- It joins a small exhaust condenser to the lid of a culture vessel. The foot stays in the lid; the user takes the condenser off, and can point it in any direction.
- Datum: the lid's top face, z up.
- Lid: an M16 x 2 port through 15 mm of steel, with a 16 x 2 mm O-ring in a counterbore 21.4 mm across.
- Condenser: its neck ends in a flat collar, 12.8 mm across, 2.5 mm high, with a 7 mm bore. An 8 x 1.5 mm O-ring seals under it. A hollow screw, M14 x 1, presses it down; 5 mm of that screw are threaded.
- The condenser weighs 0.5 kg, its centre 30 mm off the axis.
- Moist gas goes up and condensate comes down; steam at 121 °C.
- 300 a year.

Gas and condensate share this passage, so the bore is 7 mm like the neck's. Only the O-ring's recess can hold a drop. The piece is turned from 316 hexagon bar.

Below, an M16 stub goes 14 mm down, 1 mm short of the lid's underside. The hexagon is 24 mm across flats, which covers the 21.4 mm counterbore and closes it on its O-ring.

Above is a cup. Its floor, at 2.5 mm, is flat and round, so the collar can lie on it at any angle. A recess 1.2 mm deep leaves the 1.5 mm O-ring a squeeze of 20%, and steel lands on steel.

The M14 thread starts at 4.2 mm, just below the collar's top at 5 mm, so the screw always reaches the collar. The cup ends at 9.5 mm, which gives the screw 4.5 mm of depth. That is enough for a load of only 5 N x 30 mm = 0.15 N m.

The model, in FreeCAD:

```python
"""Condenser foot. Stays in the lid. The neck's collar lies on its floor and O-ring, turned any way."""

import math

import FreeCAD as App
import Part
from FreeCAD import Vector

SQUEEZE = 0.8  # of its cord is left to an O-ring
M16 = (16, 2, 2)
NECK_D = 10
NECK_WALL = 1.5
FOOT_HEX = 24
FOOT_H = 9.5
FOOT_STUB = 14
FOOT_FLOOR = 2.5
FOOT_RING = (8, 1.5)
UNION_THREAD = (14, 1)
UNION_Z = 5


def barrel(d, z0, z1, low=0, high=0):
    """A round step from z0 up to z1, its low and high edges chamfered."""
    r = d / 2
    body = Part.makeCylinder(r, z1 - z0 - low - high, Vector(0, 0, z0 + low))
    if low:
        body = body.fuse(Part.makeCone(r - low, r, low, Vector(0, 0, z0)))
    if high:
        body = body.fuse(Part.makeCone(r, r - high, high, Vector(0, 0, z1 - high)))
    return body


def stub(d, pitch, shoulder, tip):
    """A male thread from a shoulder down to its tip, with relief and lead-in."""
    root = d - 1.6 * pitch
    relief = shoulder - 2 * pitch
    return barrel(root, relief, shoulder).fuse(barrel(d, tip, relief, low=0.7 * pitch))


def hexagon(flats, z0, z1):
    """A hexagon with its corners turned off."""
    r = flats / 2 / math.cos(math.radians(30))
    corners = [
        Vector(r * math.cos(math.radians(60 * i)), r * math.sin(math.radians(60 * i)), z0)
        for i in range(6)
    ]
    profile = Part.Face(Part.makePolygon(corners + corners[:1]))
    body = profile.extrude(Vector(0, 0, z1 - z0))
    return body.common(barrel(1.16 * flats, z0, z1, 0.09 * flats, 0.09 * flats))


FOOT_SEAT = (FOOT_RING[0] + 2.3 * FOOT_RING[1], FOOT_FLOOR - SQUEEZE * FOOT_RING[1])
UNION_TAP_Z = UNION_Z - 0.8

foot = hexagon(FOOT_HEX, 0, FOOT_H)
foot = foot.fuse(stub(*M16[:2], 0, -FOOT_STUB)).removeSplitter()
foot = foot.cut(barrel(NECK_D - 2 * NECK_WALL, -FOOT_STUB - 1, FOOT_H + 1))
foot = foot.cut(barrel(UNION_THREAD[0], UNION_TAP_Z, FOOT_H))
foot = foot.cut(barrel(UNION_THREAD[0] - UNION_THREAD[1], FOOT_FLOOR, FOOT_H))
foot = foot.cut(barrel(*FOOT_SEAT, FOOT_FLOOR))

result = foot.removeSplitter()
Part.show(result)
```
